The knee motor of our walking robot sits up in the thigh, and this bar carries its torque down to the shin. It runs on two parallel journals of 14 mm, 174 mm apart: one on the motor's crank, one on the shin's lever. Each journal leaves 8.2 mm between a shoulder and a retaining washer, and the bar should fill that with little play. Stay within 13 mm of either journal's axis, because a cover ends there.

The crank swings through 140° at up to 260°/s, and both ends of the bar turn on their journals by as much. Push and pull reach 6.5 kN at the ends of the swing. Use is indoors and dry, and nobody will grease it. We need 60 a year.

A force of 6.5 kN that changes sign on a slim bar calls for steel. I mill it from 42CrMo4 flat bar, 8 mm thick, which leaves 0.2 mm of play between shoulder and washer. Both eyes are reamed to 16 mm in one set-up, so that they stay parallel and 174 mm apart. They take dry composite bushes of 14 mm bore, which need no grease.

The eyes are 23 mm across. Beside the bore that leaves 2 × 3.5 × 8 = 56 mm², so 116 MPa. Between the eyes the bar narrows to 11 mm through hollows of 20 mm radius: 6,500 / 88 = 74 MPa. In push it would buckle across its 8 mm at about 32 kN, five times the load. In aluminium that would drop to about 11 kN, too close for a joint that takes shocks. Nickel plating keeps rust off.

CAD program (CadQuery, mm):

```python
"""Knee link. Closes the parallelogram from the motor's crank to the shin's lever"""

import math
import cadquery as cq

THIGH = 388
LEAD_IN = 0.4
KNEE_DRIVE_Z = -214
LINK_T, LINK_PIN_D, LINK_EYE_R = 8, 14, 11.5
HOLLOW_U, HOLLOW_V, HOLLOW_R = 25.5, 24, 20


length = THIGH + KNEE_DRIVE_Z
waist = HOLLOW_U - HOLLOW_R

# the short straight run between an eye and the hollow beside it
heading = math.atan2(HOLLOW_V, HOLLOW_U) + math.asin((LINK_EYE_R + HOLLOW_R) / math.hypot(HOLLOW_U, HOLLOW_V))
out_u, out_v = math.sin(heading), -math.cos(heading)
u1, v1 = LINK_EYE_R * out_u, LINK_EYE_R * out_v
u2, v2 = HOLLOW_U - HOLLOW_R * out_u, HOLLOW_V - HOLLOW_R * out_v

link = (
    cq.Workplane("XY")
    .moveTo(u1, v1)
    .lineTo(u2, v2)
    .tangentArcPoint((waist, HOLLOW_V), relative=False)
    .lineTo(waist, length - HOLLOW_V)
    .tangentArcPoint((u2, length - v2), relative=False)
    .lineTo(u1, length - v1)
    .threePointArc((0, length + LINK_EYE_R), (-u1, length - v1))
    .lineTo(-u2, length - v2)
    .tangentArcPoint((-waist, length - HOLLOW_V), relative=False)
    .lineTo(-waist, HOLLOW_V)
    .tangentArcPoint((-u2, v2), relative=False)
    .lineTo(-u1, v1)
    .threePointArc((0, -LINK_EYE_R), (u1, v1))
    .close()
    .extrude(LINK_T)
)

# Through holes with a lead-in.
link = (
    link.faces(">Z")
    .workplane(origin=(0, 0, 0))
    .pushPoints([(0, 0), (0, length)])
    .cskHole(LINK_PIN_D + 2, LINK_PIN_D + 2 + 2 * LEAD_IN, 90)
)

result = link
```
